- Seals the battery hatch under the floor of an outdoor patrol robot.
- Datum: the middle of the hatch.
- Above: a flat floor with an opening of 300 × 344 mm, corner radius 6 mm.
- Below: a flat hatch plate of 356 × 400 mm, corner radius 6 mm.
- Twelve screws join them, at (±164, ±186), (±164, ±62) and (±55, ±186) mm. Each has a spacer ring of 12 mm diameter that holds the faces 2 mm apart.
- Two 5 mm guide studs stand on the hatch at (±164, 0).
- It meets spray and dirt from the wheels, at -10 to 45 °C; the joint must reach IP54.
- The hatch comes off for battery work, and the seal must stay with it.
- 60 a year.

The spacers set the gap, so the seal only has to be soft enough to fill it. I choose closed-cell EPDM foam, 3 mm thick: closing to 2 mm squeezes it by a third, and closed cells don't soak up spray.

The frame covers the whole 28 mm land between opening and hatch edge. Each spacer gets a 12 mm hole on the middle of the land, which leaves 8 mm of foam on both sides, so the seal runs unbroken inside and outside every screw. The guide studs get 6 mm holes.

It is die cut from self-adhesive sheet in one piece, so there are no corner joints to leak. The adhesive side goes on the hatch, and the seal comes away with it.

The part in CadQuery (millimetres):

```python
"""Hatch gasket."""

import cadquery as cq

BOTH = (1, -1)
FOAM_T = 3
SPACER_D = 12


def corners(x, y):
    return [(x, y), (-x, y), (-x, -y), (x, -y)]


BELLY_OPENING = (300, 344)
BELLY_LAND = 28
BELLY_SCREWS = corners(164, 186) + corners(164, 62) + corners(55, 186)
GUIDE_STUDS = [(s * BELLY_SCREWS[0][0], 0) for s in BOTH]  # they bring the hatch into line before its screws go in


def gasket(outside, inside, screws, radius=6):
    """A foam frame at its free thickness, with a hole for each screw's spacer."""
    opening = cq.Workplane("XY").rect(*inside).extrude(FOAM_T).edges("|Z").fillet(radius)
    return (
        cq.Workplane("XY")
        .rect(*outside)
        .extrude(FOAM_T)
        .edges("|Z")
        .fillet(radius)
        .cut(opening)
        .faces(">Z")
        .workplane(origin=(0, 0, FOAM_T))
        .pushPoints(screws)
        .hole(SPACER_D)
    )


BELLY = tuple(size + 2 * BELLY_LAND for size in BELLY_OPENING)

result = (
    gasket(BELLY, BELLY_OPENING, BELLY_SCREWS)
    .faces(">Z")
    .workplane(origin=(0, 0, FOAM_T))
    .pushPoints(GUIDE_STUDS)
    .hole(6)
)
```
